A robot charges by driving its contact block against a dock. The bracket holds that block from behind. Datum: the chassis plate's top face, midway between two M6 threads at x = ±32; y forward, z up, in mm.

- Block: 160 wide, 56 high, back face at y = 47, middle at z = 52.65.
- Two M4 screws come through the block from the front at x = ±30, mid-height, and need threads behind it.
- Four M4 studs with nuts stick out of its back at x = ±36, 14 above and below the middle. Ring terminals 8.5 wide lead off sideways.
- A switch and a socket at x = ±65 have nuts 21 across corners.
- The dock pushes with 50 N.
- 500 a year; indoors.

An angle with one fold does the job: a foot on the plate and a face behind the block, as high as the block's top edge. It is laser-cut from 3.04 mm S235 and zinc plated.

The width is 96 mm. That backs both fixing screws and ends about 6.5 mm short of the nuts on switch and socket.

The studs' nuts and terminals need to pass through the face, so it has four slots 14 mm high, open at the sides. The terminals can then be fitted and taken off with the block in place. Two 5.4 mm holes take clinch nuts for the M4 screws, since nobody can hold a loose nut there.

50 N at 51 mm above the foot is 2.6 N m. Across the foot's screw holes that gives 20 MPa.

The model, in OpenSCAD:

```openscad
// Dock bracket.
//
// The origin lies on the floor under the robot's middle; the brief's datum is at y = 208, z = 35.35.

$fn = 96;
eps = 0.01;

SLAB = 6.35;
SHEET = 3.04;
SHEET_R = 4;
M6_FREE = 6.6;
M4_CLINCH = 5.4;
WALL = 3;
SKIRT_Z = 26;
CHASSIS_Z = SKIRT_Z + WALL;
CHASSIS_TOP = CHASSIS_Z + SLAB;
DOCK_Y = 255;
DOCK_Z = 88;
DOCK_BLOCK = [160, 56, 16];
DOCK_BRACKET_W = 96;
DOCK_FOOT_Y = 196;
CONTACT_PITCH = 28;
CONTACT_STUDS = 72;
DOCK_SCREWS = 60;
TERMINAL_WAY = 14;

// Points at -x and +x.
function pair(x, y) = [for (side = [-1, 1]) [side * x, y]];

DOCK_FOOT_SCREWS = pair(32, DOCK_FOOT_Y + 12);

// Points on an arc about c, from angle a to angle b.
function arc(c, r, a, b, n = $fn / 4) =
    [for (i = [0:n]) let (t = a + (b - a) * i / n) c + r * [cos(t), sin(t)]];

// The section of a bent sheet: a foot from start to the outer corner, then up to top.
module bent(start, corner, top, t, r) {
    c = corner + [-t - r, t + r];
    polygon(concat(
        [[start, corner.y]],
        arc(c, r + t, -90, 0),
        [[corner.x, top], [corner.x - t, top]],
        arc(c, r, 0, -90),
        [[start, corner.y + t]]
    ));
}

// A slot along x, with its end centres l apart.
module slot(l, d) {
    hull()
        for (x = [-l / 2, l / 2])
            translate([x, 0])
                circle(d = d);
}

difference() {
    rotate([90, 0, 90])
        linear_extrude(DOCK_BRACKET_W, center = true)
            bent(DOCK_FOOT_Y, [DOCK_Y, CHASSIS_TOP], DOCK_Z + DOCK_BLOCK[1] / 2, SHEET, SHEET_R);

    for (p = DOCK_FOOT_SCREWS)
        translate([p.x, p.y, CHASSIS_TOP - eps])
            cylinder(d = M6_FREE, h = SHEET + 2 * eps);

    translate([0, DOCK_Y + eps, DOCK_Z])
        rotate([90, 0, 0])
            linear_extrude(SHEET + 2 * eps) {
                // open toward the sides, for the ring terminals
                for (x = [-1, 1], z = [-1, 1])
                    translate([x * (CONTACT_STUDS + 20) / 2, z * CONTACT_PITCH / 2])
                        slot(20, TERMINAL_WAY);
                for (p = pair(DOCK_SCREWS / 2, 0))
                    translate(p)
                        circle(d = M4_CLINCH);
            }
}
```
